Unused openings in a 19-inch rack let hot air return to the front of the servers. Design a cover for four units of height. Each cabinet gets four, which makes 4,000 a year.

From the centre of the opening: M6 rack screws are at x = ±232.55 mm and z = ±50.8 mm. The rails are at least 450 mm apart, and the cover bears on their front faces. Four units measure 177.8 mm, and neighbouring equipment may fill the space directly above and below; IEC 60297 sets the panel width at 482.6 mm and the height at 0.8 mm less than the units. There is no load beyond handling. One person with a screwdriver should be able to fit it from the front while the servers run.

The cover has only to stay flat and block air, so thin sheet with folded edges is enough: 1.2 mm DC01 steel, laser-cut, folded and powder-coated.

The face is 482.6 × 177 mm. Top and bottom edges fold back to 10 mm behind the rail face and stiffen the long span. These flanges are 440 mm long, so they pass between rails 450 mm apart with 5 mm to spare on each side. The ears beyond them stay flat against the rails. A 2 mm relief at each flange end separates the fold from the ear.

Four slots, 10 mm wide and 7 mm high, take the M6 screws. The extra width absorbs error in rail spacing, while the smaller height helps keep the panel in its own units.

The model, in CadQuery:

```python
"""Blanking panel."""

import cadquery as cq

THICK = 2
THIN = 1.2
RELIEF = 1  # the notches in the plate run this far past the bends
U = 44.45
PANEL_W = 482.6
PANEL_GAP = 0.8
COLUMN = 465.1 / 2
HOLE_STEP = 15.875
EAR_SLOT = (10, 7)
EAR_HOLES = {1: HOLE_STEP, 2: 38.1, 3: 28.575, 4: 50.8}  # above and below the middle of a panel of so many units
BLANK_LIP, BLANK_INNER = 10, 440


def panel_h(units):
    return units * U - PANEL_GAP


units = 4

h = panel_h(units)

# front plate, notched above and below for the bends
plate = (
    cq.Workplane("XZ")
    .rect(PANEL_W, h)
    .extrude(THIN)
    .pushPoints([(0, -h / 2), (0, h / 2)])
    .rect(BLANK_INNER + 2 * THICK, 2 * (2 * THIN + RELIEF))
    .cutBlind(THIN)
)

# bent section with a lip along the top and bottom
lips = (
    cq.Workplane("YZ")
    .workplane(offset=-BLANK_INNER / 2)
    .polyline([
        (BLANK_LIP, h / 2),
        (-THIN, h / 2),
        (-THIN, -h / 2),
        (BLANK_LIP, -h / 2),
        (BLANK_LIP, -h / 2 + THIN),
        (0, -h / 2 + THIN),
        (0, h / 2 - THIN),
        (BLANK_LIP, h / 2 - THIN),
    ])
    .close()
    .extrude(BLANK_INNER)
    # inside of the bends
    .edges("|X")
    .filter(lambda e: abs(e.Center().y) < THIN / 2)
    .fillet(THIN)
    # outside of the bends
    .edges("|X")
    .filter(lambda e: e.Center().y < -THIN / 2)
    .fillet(2 * THIN)
)

result = (
    plate.union(lips)
    .rarray(2 * COLUMN, 2 * EAR_HOLES[units], 2, 2)
    .slot2D(*EAR_SLOT)
    .cutBlind(THIN)
)
```
